On each side of a drone, two parallel leg struts splay outward from the hub. They need a tie between them, braced from the hub's plate. All sizes are from the middle of that plate's underside, x outward and z down.

- Struts: 20 mm tubes at y = ±68. Their axes start at x = 76 and lean outward by 20 degrees.
- Each has a 4.2 mm cross hole at z = 148, square to the tube and in the plane of its lean.
- The plate, 2 mm thick, has one M4 × 10 screw from above at x = 87, y = 0.
- A folded arm hangs between the struts; at z = 148 its inner face is 160 mm from the middle.
- If the aircraft lands on one side first, up to 150 N pushes up on that side's skid.
- Outdoors, wet, in full sun. 120 a year.

The struts lean, the plate is level and the screw lies 43 mm inboard of the tie. Machined, that would take several pieces. Printed in PA12 it is one, and needs no mould.

Two collars, 27 mm across and 22 mm long, follow the struts' lean. Their bores are 20.3 mm with a lead-in, so the tubes slide through, and flat-ended pads give the cross bolts a square seat. A 13 mm bar joins the collars. Its outer face lies 136 mm from the middle, well inside the folded arm.

From the bar an 11 mm arm runs inward to an 18 mm post, which stands up to the plate. The post is hollow with a 3 mm wall and open below, so loose powder falls out. Its top stays solid for 14 mm, to hold a heat-set M4 insert. The hole for it is 5.6 mm wide, to suit the usual M4 insert. In a 5 mm hole, 0.6 mm too narrow, the insert would not start squarely and would push up melted plastic.

How much of a landing reaches the post depends on how far the struts bend, so a drop test has to settle it.

CAD program (CadQuery, mm):

```python
"""Leg brace. A post from the bottom plate to a bar between the two struts. Its origin is on the post's axis, level with the bar, and z points up. BASE_Z and BRACE_Z are heights above the ground."""

import math
import cadquery as cq

BASE_Z = 626  # underside of the bottom plate
SPLAY = 20
STRUT_X = 76
STRUT_Y = 68
STRUT_D = 20
COLLAR_D, PRINT_PLAY = 28, 0.3
BRACE_X, BRACE_Z, BRACE_POST_D = 87, 478, 18
SIDES = (1, -1)

STRUT_SEAT = STRUT_D + PRINT_PLAY


def seat(d, half):
    """A printed socket with its lead-in."""
    r = d / 2
    return (
        cq.Workplane("XZ")
        .polyline([
            (0, -half),
            (r + 0.8, -half),
            (r, -half + 0.8),
            (r, half - 0.8),
            (r + 0.8, half),
            (0, half),
        ])
        .close()
        .revolve(360, (0, 0), (0, 1))
    )


def strut_x(z):
    return STRUT_X + (BASE_Z - z) * math.tan(math.radians(SPLAY))


def on_strut(piece, side):
    """Tilts an upright piece to the strut's splay and puts it at that end of the bar."""
    return piece.rotate((0, 0, 0), (0, 1, 0), -SPLAY).translate((x, side * STRUT_Y, 0))


x, high, half = strut_x(BRACE_Z) - BRACE_X, BASE_Z - BRACE_Z, 11

post = cq.Workplane("XY", origin=(0, 0, -8)).circle(BRACE_POST_D / 2).extrude(high + 8)
arm = cq.Workplane("YZ").circle(11 / 2).extrude(x)
bar = cq.Workplane("XZ", origin=(x, STRUT_Y, 0)).circle(13 / 2).extrude(2 * STRUT_Y)
post_bore = cq.Workplane("XY", origin=(0, 0, -8)).circle((BRACE_POST_D - 6) / 2).extrude(high - 6)
screw_bore = cq.Workplane("XY", origin=(0, 0, high)).circle(5.6 / 2).extrude(-10)  # for a heat-set M4 insert

part = post.union(arm).union(bar).cut(post_bore).cut(screw_bore)

bolt_pads = cq.Workplane("YZ", origin=(-COLLAR_D / 2, 0, 0)).circle(10 / 2).extrude(COLLAR_D)
collar = (
    cq.Workplane("XY", origin=(0, 0, -half))
    .circle((COLLAR_D - 1) / 2)
    .extrude(2 * half)
    .union(bolt_pads)
)
socket = seat(STRUT_SEAT, half)
cross_hole = cq.Workplane("YZ", origin=(-COLLAR_D, 0, 0)).circle(4.3 / 2).extrude(2 * COLLAR_D)

for s in SIDES:
    part = (
        part.union(on_strut(collar, s))
        .cut(on_strut(socket, s))
        .cut(on_strut(cross_hole, s))
    )

result = part
```
